- One of four alike that sit between a driven square core and the square pocket of a robot's flipper. They pass the torque on and soften blows from stairs.
- Datum: the common axis of core and pocket.
- Core: 52 mm square, with its corners turned to a 70 mm circle.
- Pocket: 62 mm square, corner radius 4.5, 11 mm deep, closed by a cap.
- Torque on the set of four: 50 N m in normal work, 75 N m at most, in both directions.
- Water and grit get in.
- It must be quick to replace on site.
- 96 a year.

Each gap is 5 mm wide, and the pad has to fill it without rattling, so it is 5.04 mm thick. It is 10 mm high in the 11 mm pocket, which leaves the material room to bulge.

The core's turned corners leave 23.4 mm of contact on each side of a face's middle. Pressure grows toward the corner and peaks at 3 x 50,000 / (4 x 10 x 23.4²) = 7 MPa, or 10 MPa at 75 N m. That calls for a hard urethane, 60 Shore D.

One end is cut square and the other at 45°. The long side, 56.9 mm, lies on the core, and the slant clears the pocket's rounded corner. The next pad's square end butts against the long side where that runs past the core, so four equal pieces lock each other in without glue. Two saw cuts from strip make one, which suits 96 a year and needs no mould.

The model, in OpenSCAD:

```openscad
// Absorber pad.

$fn = 96;

CORE = 52;
POCKET = 62;
height = 10;

near = CORE / 2 - 0.02;
far = POCKET / 2 + 0.02;
end = CORE / 2 - 0.05;

module pad() {
    linear_extrude(height)
        polygon([
            [near, -end],
            [far, -end],
            [far, end - 0.04],
            [near, end - 0.04 + far - near]
        ]);
}

pad();
```
